A slow tracked field machine needs a bar across its front that meets posts and shed walls before the nose panel or the tracks do. Measured from the machine's centre line and the nose panel's face, two upright 6 mm steel plates at 516 mm each side hold the bar's centre 52 mm ahead of the panel and 360 mm above the ground; the tracks' outer edges lie at 740 mm, their fronts 292 mm behind the panel, and nothing may reach past 800 mm, where the next bed begins. It must take a 1 kN nudge anywhere without a lasting bend, though a harder run at a post may bend it, and it lives in mud and rain; 40 are needed a year.

The bar has to cover 740 mm each side from supports at 516 mm, so it is a beam with two overhangs. I use one length of 33.7 x 2.6 mm S235 tube, which bends cold and welds to the plates.

A 1 kN push at mid-span gives 1,000 x 1,032 / 4 = 258 N m, or 141 MPa. At the tip, 238 mm beyond a plate, it gives about 130 MPa. Both stay below the 235 MPa yield.

The ends sweep back by 35 degrees, so a post met off centre slides outward past the track instead of hooking behind the bar. They finish 767 mm from the centre line, outside the track and short of the next bed. Both bends share a 70 mm centre-line radius, about twice the diameter, so one former makes them. The straight between the bends leaves both plates on plain, round tube.

An open tube lets mud and rain into a 28.5 mm bore that paint does not protect, and rusts from within. So each end is closed by a 3 mm steel disc, 28 mm across, set flush in the bore and welded all round; the bar is painted after welding.

The model, in CadQuery:

```python
"""Bumper. x is forward, y to the left, z up; the origin is the bar's centre at mid-length, on the machine's centre line, 52 ahead of the nose panel's face and 360 above the ground."""

import math
import cadquery as cq

BUMPER_D = 33.7
BUMPER_WALL = 2.6
BUMPER_CAP_T = 3  # the disc that closes each end
BUMPER_HALF, BUMPER_BEND, BUMPER_R, BUMPER_LEG = 655, 35, 70, 125


def polar(r, angle, centre=(0, 0)):
    return centre[0] + r * math.cos(math.radians(angle)), centre[1] + r * math.sin(math.radians(angle))


end = polar(BUMPER_LEG, 90 + BUMPER_BEND, (0, BUMPER_HALF))
setback = BUMPER_R * math.tan(math.radians(BUMPER_BEND / 2))  # from the corner to where the bend starts
bend_end = polar(setback, 90 + BUMPER_BEND, (0, BUMPER_HALF))

path = (
    cq.Workplane("XY")
    .moveTo(end[0], -end[1])
    .lineTo(bend_end[0], -bend_end[1])
    .tangentArcPoint((0, setback - BUMPER_HALF), relative=False)
    .lineTo(0, BUMPER_HALF - setback)
    .tangentArcPoint(bend_end, relative=False)
    .lineTo(*end)
)

end_plane = cq.Plane(origin=(end[0], -end[1], 0), xDir=(0, 0, 1), normal=(*polar(1, 90 - BUMPER_BEND), 0))
bumper = (
    cq.Workplane(end_plane)
    .circle(BUMPER_D / 2)
    .circle(BUMPER_D / 2 - BUMPER_WALL)
    .sweep(path)
)
cap = cq.Workplane(end_plane).circle((BUMPER_D - BUMPER_WALL) / 2).extrude(BUMPER_CAP_T)  # a 28 disc, drawn into the wall as its weld joins it
bumper = bumper.union(cap).union(cap.mirror("XZ"))

result = bumper
```
